- Outer half of a drone's folding arm, between hinge and motor pod. Four wires run inside, the thickest 4.6 mm.
- Datum: the tube's inner end and axis.
- The hinge socket, 39.92 mm in bore, grips the first 62 mm.
- At 16 mm, a 7.47 mm dowel passes through the top wall, and an M5 locknut, 9.24 mm over corners, enters through the bottom one.
- The pod's 40 mm clamp runs from 336 to 385 mm, but a wall closes the upper half of its bore at 382 mm. Its M3 locating screw enters from above at 361 mm, and the rotor must be levelled by at least 1° each way.
- The rotor, at 431 mm, lifts up to 150 N.
- Outdoors, rinsed daily.
- Six per drone, 18,000 a year.

Both neighbours want a 40 mm round, so the free choices are wall, length and material. A standard 40 x 37 mm tube in 6061-T6 needs only sawing, drilling and anodising.

At the hinge's mouth the rotor bends it by 150 N × 0.369 m = 55 N m, which is 33 MPa. If the tube still carried the whole moment at the dowel holes, it would see about 51 MPa. Yield is near 275, so 1.5 mm of wall is enough.

The tube is 0.08 mm over the hinge's bore and is pressed in. Standard drawn tube may be 0.1 mm under size and would then sit loose, so it must be ordered to 40 ±0.05 mm, anodising included. The upper hole at 16 mm is 7.5 mm, close on the dowel; the lower is 9.3 mm, so that the nut passes.

At 380 mm long, it puts 44 mm in the pod's clamp and stops about 2 mm short of the wall in its upper half. The 4 mm hole for the M3 locating screw leaves 1.4° each way for levelling.

The part in CadQuery (millimetres):

```python
"""Outer tube."""

import cadquery as cq

FOLD_R = 380
ROTOR_R = 822
ARM_D, ARM_WALL = 40, 1.5
OUTER_TUBE_L = 380
OUTER_TUBE_X = 11
CROSS_BOLT_X = 27
CROSS_NUT_HOLE = 9.3
SPACER_DOWEL_D = 7.5
POD_PIN_X, POD_PIN_HOLE = -70, 4


def tube(d, wall, length):
    return cq.Workplane("YZ").circle(d / 2).circle(d / 2 - wall).extrude(length)


OUTER_TUBE_HOLES = [(CROSS_BOLT_X - OUTER_TUBE_X, 0, SPACER_DOWEL_D), (CROSS_BOLT_X - OUTER_TUBE_X, 180, CROSS_NUT_HOLE),
                    (ROTOR_R + POD_PIN_X - FOLD_R - OUTER_TUBE_X, 0, POD_PIN_HOLE)]

arm = tube(ARM_D, ARM_WALL, OUTER_TUBE_L)
for x, angle, d in OUTER_TUBE_HOLES:
    rod = cq.Workplane("XY").center(x, 0).circle(d / 2).extrude(ARM_D)
    arm = arm.cut(rod.rotate((0, 0, 0), (1, 0, 0), -angle))

result = arm
```
